- Hides and shields a ring of eight countersunk M3 screws round a robot wrist, and gives way when someone has to reach them.
- Seat: 72.6 across and 9 long. On one side is a 75 body, on the other a turning joint's seal or, in one of the four places, a 75 tube. The seal is about 78 across as fitted, and the turning housing behind it 76.
- The 75 body has no room for the ring: on the three wrist housings it runs into a 76 barrel within 1 of the seat, and on the tool flange a socket stands out of it 4 from the seat.
- The heads lie 0.3 below the seat.
- It must stay put by itself at any angle of the arm, and slide aside by hand, many times over: over the tube in one place, and over the seal on to the turning housing in the other three.
- Dust, wiping and room light; no oil, but the seal's lip is greased.
- Four per arm, 400 a year.

A split band would need a clasp, so this is an endless rubber ring that grips by its own stretch. EPDM keeps its stretch in light and air. It swells in mineral grease, so the seal's lip has to have silicone grease.

The inside is made 71.6 for a seat of 72.6. That 1.4 percent holds it without adhesive. To bare the screws it has to pass the 75 tube, a stretch of under 5 percent, or the 78 seal, a stretch of 9 percent. Fingers manage both, and the rubber recovers from them.

The section is a plain rectangle, so no mould is needed: rings are cut from extruded tube on a mandrel. The length is 8.9, 0.1 less than the seat, so that the ring doesn't press on the seal beside it.

The outside is 75 as cut. Once stretched on, the ring stands about half a millimetre proud of the body, which also gives a thumb something to push.

The model, in FreeCAD:

```python
"""Small slide ring."""

import FreeCAD as App
import Part
from FreeCAD import Vector

RING_T = 1.2
RING_STRETCH = 1

branch_r = 37.5
spigot = 8.5
socket = spigot + 0.5

outer = 2 * branch_r
inner = 2 * (branch_r - RING_T) - RING_STRETCH
low, high = 0.1 - socket, 0

ring = Part.makeCylinder(outer / 2, high - low, Vector(0, 0, low))
bore = Part.makeCylinder(inner / 2, high - low, Vector(0, 0, low))

result = ring.cut(bore)
Part.show(result)
```
